This is the broad rear wing on the right side of a moving dragonfly display, seen from above and from the side. Yearly need: five, and five mirrored.

It is carried under a flat bar that lifts and lowers it once every few seconds. Origin: the bar's centre line, 0.5 mm outboard of its inner edge; x runs to the tip, y toward the head. The bar spans x up to 6.5 and y from -8.1 to 8.1. The forewing shares it, with a rear edge at y = 4 on the root, 5 at x = 17.5 and 7.5 at x = 29. Leave a visible gap.

Keep outboard of x = 0, inside x = 65 and ahead of y = -18. The lifting axis lies at x = -4.75 and can spare 0.02 N mm for this wing when level. The wing should look clear and hold its shape unaided in room air.

A hindwing should be broad, yet weight far from the axis costs lift. The outline is therefore widest near the root, reaching y = -14 at x = 8, and narrows toward a tip at x = 57.5. That puts its centre only 30 mm from the axis. In 0.05 mm clear PET it weighs about 0.058 g, so it needs 0.57 mN × 30 mm = 0.017 N mm.

Film this thin can't span the 51 mm beyond the bar when flat. A single pleat with 30° flanks, about 0.45 mm deep, runs from y = -4 at the root, 8° forward, to the tip. It folds downward and leaves the top face flat for gluing.

The root's front corner is at y = 3.5, half a millimetre behind the forewing. From there back to the bar's end, 11.6 mm of width lies under the bar, and all but the pleat is bonded. The film is cut on a carrier and pleated warm.

The part in build123d (millimetres):

```python
"""Hindwing."""

import math
from build123d import *

WING_T = 0.05
WING_SPLIT, WING_GAP = 3.75, 0.5
HIND_ROOT = (0, WING_SPLIT - WING_GAP / 2)
HIND_INNER = [HIND_ROOT, (12, 3.5), (24, 4.5)]
HIND_OUTER = [(37.5, 6), (50, 7.5), (55, 7), (57.5, 4.5), (56, 1), (47, -4.5), (32, -10), (16.5, -13.5), (8, -14), (2.5, -13), (0, -10)]
HIND_VEIN = (-4, 8)
PLEAT_DEPTH, PLEAT_SLOPE, PLEAT_R = 0.5, 30, 0.3


def wing_outline(inner, outer):
    with BuildSketch(mode=Mode.PRIVATE) as outline:
        with BuildLine():
            Spline(*inner)
            Spline(inner[-1], *outer)
            Line(outer[-1], inner[0])
        make_face()
    return outline.sketch


inner = HIND_INNER
outer = HIND_OUTER
vein = HIND_VEIN

root_y, forward = vein
along = Vector(1, 0).rotate(Axis.Z, forward)
half, reach = PLEAT_DEPTH / math.tan(math.radians(PLEAT_SLOPE)), 2 * max(outer)[0]
with BuildPart() as film:
    with BuildSketch(Plane((0, root_y), x_dir=along.rotate(Axis.Z, 90), z_dir=along)):
        with BuildLine():
            FilletPolyline((-reach, 0), (-half, 0), (0, -PLEAT_DEPTH), (half, 0), (reach, 0), radius=PLEAT_R + WING_T / 2)
        trace(line_width=WING_T)
    extrude(amount=reach, both=True)
    extrude(wing_outline(inner, outer), amount=2 * PLEAT_DEPTH, both=True, mode=Mode.INTERSECT)

result = film.part
```
